Roofers close a solar cable connector with this piece, in gloves, at up to 2 N m. Take its mouth as x = 0 in the closed position, where it meets the housing's shoulder; x runs toward the cable, in mm. It is delivered 5 mm further back.

- Housing: external thread M16 x 1.5, x 6.5 to 19.5.
- Split ring on the housing: 24 saw teeth, 16.4 across the roots and 17.1 across the tips, x 2.1 to 5.5. It can shrink 0.9 in diameter. It must let the piece tighten and hold it against 1 N m the other way.
- Collet: ring 14.2 across, x 19.5 to 21.5, then eight fingers, 13.2 across at the root and 12.6 at the tip, ending at 32.5. Closing must bend their teeth, at 31.6, from 8.6 across to about 5.
- Cable: up to 7.5, straight through.

Fitters have no ruler, so the piece should also show whether 15 to 16.5 mm of wire is bare. Outdoor use; 1,000,000 a year.

Thread, ratchet and collet all act on the inside, so the bore sets this shape. From the mouth come 24 inward saw teeth, the M16 x 1.5 thread, a 25 degree cone from 13 down to 8 across, and a 7.8 bore for the cable. Over the 5 mm of travel the cone pushes the finger tips in by about 2 mm.

The teeth stand about 16.4 across, so they squeeze the ring by 0.35 in radius at each click. They also lie outside the 16.0 thread, so the threaded core can unscrew through them. That suits injection moulding in PA6 V0.

Outside, the cap tapers from 21.4 to 11 across over 41.5 mm. Eight shallow panels give a gloved hand some grip. Each runs into a round groove with a sloping end: its foot is 15 mm from the cable end and its top 16.5, so a stripped wire laid in it shows both limits. At least 1 mm of wall remains under the groove.

The model, in CadQuery:

```python
"""Cap, as delivered: its mouth is at x = 16.5 here, and every x is 11.5 more than in the brief."""

from math import cos, radians, sin, tan
import cadquery as cq

DRAFT = 0.6
SLOPE = tan(radians(DRAFT))
PLAY = 0.1
THREAD_D = 16
BARREL_END = 31
TEETH = 24
CAP_X, CAP_END, CAP_R = 16.5, 58, 10.7
CAP = [(CAP_X, CAP_R), (28, 10.25), (38, 9.4), (48, 7.7), (CAP_END, 5.5)]
FLUTES, FLUTE_X, FLUTE_ANGLE, FLUTE_DEPTH = 8, 21.5, 19.5, 0.3
STRIP_MIN, STRIP_MAX, GAUGE_R, GAUGE_FLOOR = 15, 16.5, 1.7, (7.65, 5.6)
CAP_THREAD_X, CAP_TRAVEL, EXIT_R = 23, 5, 3.9
CAP_THREAD_END = BARREL_END + CAP_TRAVEL + 0.3
PAWL_TIP_R, PAWL_ROOT_R, PAWL_LEAD_IN = 8.25, 8.8, 0.7
SEAL_R = 5.4
COLLET_R = 7.1
COLLET_END = 44
FINGER_T = 0.9
CONE_GAP, CONE_ANGLE = 0.3, 25  # the ratchet is in mesh before the cone closes the fingers on the thickest cable


def turned(points):
    return cq.Workplane("XY").polyline(points).close().revolve(360, (0, 0, 0), (1, 0, 0))


def polar(r, angle):
    return r * cos(radians(angle)), r * sin(radians(angle))


def saw_teeth(low, high, lag=0):
    """The steep flanks bar unscrewing."""
    return [polar(r, 360 * k / TEETH + lean - lag) for k in range(TEETH) for r, lean in ((low, 0), (high, 0.5))]


def cap_core():
    """Ratchet teeth, thread, the cone that closes the collet, and the cable's way in."""
    crest, wide = THREAD_D / 2, SEAL_R + FINGER_T + 2 * PLAY
    cone_x = lambda r: COLLET_END + CONE_GAP + (SEAL_R + FINGER_T - r) / tan(radians(CONE_ANGLE))
    shrink = (CAP_THREAD_X - CAP_X) * SLOPE
    teeth = (
        cq.Workplane("YZ", origin=(CAP_X, 0, 0))
        .polyline(saw_teeth(PAWL_TIP_R, PAWL_ROOT_R, 1.5)).close()
        .workplane(offset=CAP_THREAD_X - CAP_X)
        .polyline(saw_teeth(PAWL_TIP_R - shrink, PAWL_ROOT_R - shrink, 1)).close()
        .loft(ruled=True)
    )
    lead_in = turned([(CAP_X, 0), (CAP_X, PAWL_ROOT_R + PLAY), (CAP_X + PAWL_LEAD_IN, PAWL_TIP_R - PLAY), (CAP_X + PAWL_LEAD_IN, 0)])
    bore = turned([(CAP_THREAD_X, 0), (CAP_THREAD_X, crest), (CAP_THREAD_END, crest), (CAP_THREAD_END + 0.7, COLLET_R + 3 * PLAY), (cone_x(wide), wide),
                   (cone_x(EXIT_R + 0.1), EXIT_R + 0.1), (CAP_END - 0.4, EXIT_R), (CAP_END - 0.4, 0)])
    return teeth.union(lead_in).union(bore)


def flute():
    """A shallow grip panel, then a round groove whose sloping end shows the shortest and longest strip length."""
    start, end = cq.Vector(CAP_END - STRIP_MIN, GAUGE_FLOOR[0], 0), cq.Vector(CAP_END, GAUGE_FLOOR[1], 0)
    above_slope = (
        cq.Workplane(cq.Plane(start, (0, 0, 1), (0.95, STRIP_MAX - STRIP_MIN, 0)))
        .rect(60, 60)
        .extrude(30)
    )
    groove = (
        cq.Workplane(cq.Plane(start, (0, 0, 1), start - end))
        .center(0, GAUGE_R)
        .circle(GAUGE_R)
        .extrude(STRIP_MAX, both=True)
        .intersect(above_slope)
    )
    section = (
        cq.Sketch()
        .spline([(x, r - FLUTE_DEPTH) for x, r in CAP])
        .segment((CAP_END, CAP_R + 1))
        .segment((CAP_X, CAP_R + 1))
        .close()
        .assemble()
        .polygon([(FLUTE_X + 3, 0), (start.x, 0), (start.x, CAP_R), (FLUTE_X, CAP_R), (FLUTE_X + 3, 0)], mode="i")
    )
    panel = (
        cq.Workplane("XY")
        .transformed(rotate=(-FLUTE_ANGLE / 2, 0, 0))
        .placeSketch(section)
        .revolve(FLUTE_ANGLE, (0, 0, 0), (1, 0, 0))
    )
    return groove.union(panel)


def cap_section(rounding):
    """Half section, with an arc tangent to the outer curve and the end face."""
    curve = cq.Edge.makeSpline([cq.Vector(x, r, 0) for x, r in CAP])
    low, high = 0.9, 1.0
    for _ in range(40):
        at = (low + high) / 2
        tangent = curve.tangentAt(at)
        outward = cq.Vector(-tangent.y, tangent.x, 0)
        centre = curve.positionAt(at) - outward * rounding
        if centre.x < CAP_END - rounding:
            low = at
        else:
            high = at
    middle = centre + (outward + cq.Vector(1, 0, 0)).normalized() * rounding
    return (
        cq.Sketch()
        .edge(curve.trim(curve.paramAt(0.0), curve.paramAt(at)))
        .arc((middle.x, middle.y), (CAP_END, centre.y))
        .segment((CAP_END, EXIT_R + 0.3))
        .segment((CAP_END - 0.4, EXIT_R))
        .segment((CAP_END - 0.4, 0))
        .segment((CAP_X, 0))
        .close()
        .assemble()
    )


def cap_outside():
    cap = (
        cq.Workplane("XY")
        .transformed(rotate=(180 / FLUTES, 0, 0))
        .placeSketch(cap_section(0.6))
        .revolve(360, (0, 0, 0), (1, 0, 0))
    )
    cutter = flute()
    for k in range(FLUTES):
        cap = cap.cut(cutter.rotate((0, 0, 0), (1, 0, 0), 360 * k / FLUTES))
    return cap


result = cap_outside().cut(cap_core())
```
